- Purpose: fills the space between the front of a robot's wrist head and the flange of its last gear.
- Datum: the head's front face, flat, 94.7 across at its narrowest, with a bore of 56 and six M4 threads, 11 deep, on a 69 circle from 0°.
- The gear's flange is 80 across; its rear face must stand 10 ahead of the datum. Its body, 55.96 in diameter, passes through to centre in the head's bore.
- Six M4 × 30 screws clamp gear, spacer and head together. Their heads seat 21.5 ahead of the datum.
- Peak torque through the joint is 74 Nm.
- The outside is open to coolant and water jets; the gear's own O-ring seals inside the head.
- Yearly need: 1,500.

This is a spacer in a clamped joint, so what matters is two flat, parallel faces 10 apart. I part it off from 6061-T6 tube, face it, drill it and paint the outside.

The bore is 56.04, 0.08 over the gear's body. The ring slides on freely and leaves the centring to the head's own bore. Six holes of 4.5 pass the M4 screws, which still reach 30 − 21.5 = 8.5 mm into the head.

The torque crosses both faces by friction. At 74 Nm on a radius of 34.5 that is 2.1 kN, or 0.36 kN per screw; with friction of 0.15 each must clamp with 2.4 kN, which an M4 gives easily. So the ring needs no pins.

The outside is 94, within the head's face and wider than the gear's flange, with its edges chamfered by 1 mm.

The part in OpenSCAD (millimetres):

```openscad
// Flange ring. The head's front face is at z = 114, and z points forward, to the gear's flange.

$fn = 192;

clearance = 4.5;  // M4
edge = 1;
play = 0.04;  // comes off the gear's body, and goes on this ring's bore
fork_face = -114;
flange_pilot = 56;
flange_d = 94;
flange_top = 124;
hole_count = 6;
pitch_circle = 69;
eps = 0.1;

module circle_of(count, pitch_circle, first = 0)
    for (k = [0 : count - 1])
        rotate(first + k * 360 / count)
            translate([pitch_circle / 2, 0])
                children();

// A turned ring with all its corners chamfered by edge.
module ring(d, bore, height, edge) {
    outer = d / 2;
    inner = bore / 2;
    rotate_extrude()
        polygon([
            [inner + edge, 0],
            [outer - edge, 0],
            [outer, edge],
            [outer, height - edge],
            [outer - edge, height],
            [inner + edge, height],
            [inner, height - edge],
            [inner, edge]
        ]);
}

translate([0, 0, -fork_face])
    difference() {
        height = flange_top + fork_face;
        ring(flange_d, flange_pilot + play, height, edge);
        circle_of(hole_count, pitch_circle)
            translate([0, 0, -eps])
                cylinder(d = clearance, h = height + 2 * eps);
    }
```
